Design the pad that gives a granulator's deck screw its thread. The base is thin sheet, and one pad sits in each of its four upper corners, level with the top edge.

Measured from the screw's axis:
- The side wall is 40 outward in every corner.
- In the front corners the front sheet is 13 ahead. In the rear corners a bulkhead is 64 behind.
- Hanging from the deck, a wall comes down 30 inward of the axis; keep clear of it.

Also:
- The left corners mirror the right ones.
- The screw is M14 x 30 and first passes through 15 of deck.
- On an uneven floor one pad may carry half of the 350 kg machine, 1,720 N.
- The machine shakes as it cuts, and is rolled between presses.
- 800 pads a year; one shape for all corners is wanted.

One plate, 55 x 77 x 15, fits all four corners. From the hole it reaches 13 one way and 64 the other, so it touches the front sheet in a front corner and the bulkhead in a rear one. The hole runs straight through and both faces are alike, so the pad is turned over for the left side.

It is laser cut from S235, which welds to the base sheet, and tapped M14. The 15 thickness takes all 15 of the screw that comes through the deck, a little more than one diameter of thread.

Across the pad, 40 reaches the side wall and 15 goes inward. That leaves another 15 to the hanging wall when the deck is lowered.

The side wall holds the pad along a straight edge of 67. There 1,720 N on a weld of 3 throat, 67 x 3, is 8.6 MPa in shear. The load acts at the screw, 40 from the wall, so it also bends the pad: 68,800 N mm over 67 x 15² / 6 is 27 MPa, far below the 235 at which S235 yields. The deck, screwed down flat on the pad and the wall's top edge, keeps the pad from tipping and bending the thin wall. The corners have a radius of 5.

The model, in CadQuery:

```python
"""Deck pad."""

import cadquery as cq

BASE_T = 4
BASE_X = 238
BASE_FRONT = -270
IN_X = BASE_X - BASE_T
IN_FRONT = BASE_FRONT + BASE_T
OPENING_X = 179
BULKHEAD_Y = 228
DECK_SCREW_X, DECK_SCREW_Y, DECK_PAD_T = 194, (-253, 164), 15

u0, u1 = OPENING_X - DECK_SCREW_X, IN_X - DECK_SCREW_X
v0, v1 = IN_FRONT - DECK_SCREW_Y[0], BULKHEAD_Y - DECK_SCREW_Y[1]

result = (
    cq.Workplane("XY", origin=(u0, v0, -DECK_PAD_T / 2))
    .box(u1 - u0, v1 - v0, DECK_PAD_T, centered=False)
    .edges("|Z")
    .fillet(5)
    .faces(">Z")
    .workplane(origin=(0, 0, 0))
    .hole(14)
)
```
